Thin tube that slides inside a pipette's barrel and pushes the used tip off through a nose piece. Heights are from the barrel's lower end, at rest; it moves 4 mm down.
- Barrel: bore 11.3 mm up to 4.5 mm, 13.2 mm above.
- Nose piece: shoulder at -0.2 mm, with a spigot 10.12 mm across and 5 mm long, to be bonded.
- Fixed cylinder inside: 7.4 mm across up to 13 mm, 9.4 mm from 14 to 15.9 mm, 11 mm from 16.2 mm. Above 27.7 mm the frame fills the barrel.
- Return spring: 12.75 mm outside, 11.45 inside, pushes up at 14.5 mm with 3 to 4 N.
- Push rod: 2.4 mm across, 5.3 mm off the axis, presses at 27.5 mm with up to 45 N.
- Washed in soap or isopropanol; must not rust.
- 4,000 a year.

The lower part has to pass the 11.3 mm mouth and still clear the cylinder where it is 9.4 mm across, which leaves 0.95 mm a side for wall and play together. Stainless steel stays stiff at a 0.475 mm wall, so I turn the sleeve from 304 tube.

The lower part is 11.15 mm outside and 10.2 inside: 0.075 mm from the mouth, 0.4 mm from the cylinder at the closest, and right for the nose's spigot. At 14.5 mm it steps out to a skirt of 13.05 mm, and the step is the spring's seat. The skirt's bore is 11.4 mm, which clears the 11 mm part of the cylinder by 0.2 mm.

The rod pushes off centre, so the sleeve tries to tilt. It is guided at the mouth and again along the 13 mm skirt, nearly its whole length of 27.7 mm, against a lever of about 6 mm, so it does not jam. The rod's end overlaps the skirt's rim by 0.8 mm.

The model, in OpenSCAD:

```openscad
// Ejector sleeve, drawn upright from its own lower end, which rests 0.2 mm below the barrel's.
// CHASSIS_SEAT and the constants ending in _Z are heights from the lower end of the pipette's tip.

$fn = 96;

TIP_L = 50;
TIP_SEAT = 7;
CONE_Z = TIP_L - TIP_SEAT;
CONE_L = 19;
BARREL_Z = 65;
NOSE_GAP = 0.2;
STUD_L = 6.5;
CYLINDER_Z = CONE_Z + CONE_L - STUD_L;
CYLINDER_L = 32.5;
CHASSIS_SEAT = CYLINDER_Z + CYLINDER_L;
EJECT = 4;
SLEEVE_D = 11.15;
SLEEVE_BORE = 10.2;
SKIRT_D = 13.05;
SKIRT_BORE = 11.4;
SKIRT_Z = 79.5;
SLEEVE_Z = BARREL_Z - NOSE_GAP;
ROD_Z = CHASSIS_SEAT + EJECT + 0.5;

skirt = SKIRT_Z - SLEEVE_Z;
top = ROD_Z - SLEEVE_Z;

rotate_extrude()
    polygon([
        [SLEEVE_BORE / 2, 0],
        [SLEEVE_D / 2, 0],
        [SLEEVE_D / 2, skirt],
        [SKIRT_D / 2, skirt],
        [SKIRT_D / 2, top],
        [SKIRT_BORE / 2, top],
        [SKIRT_BORE / 2, skirt + 0.9],
        [SLEEVE_BORE / 2, skirt + 0.9]
    ]);
```
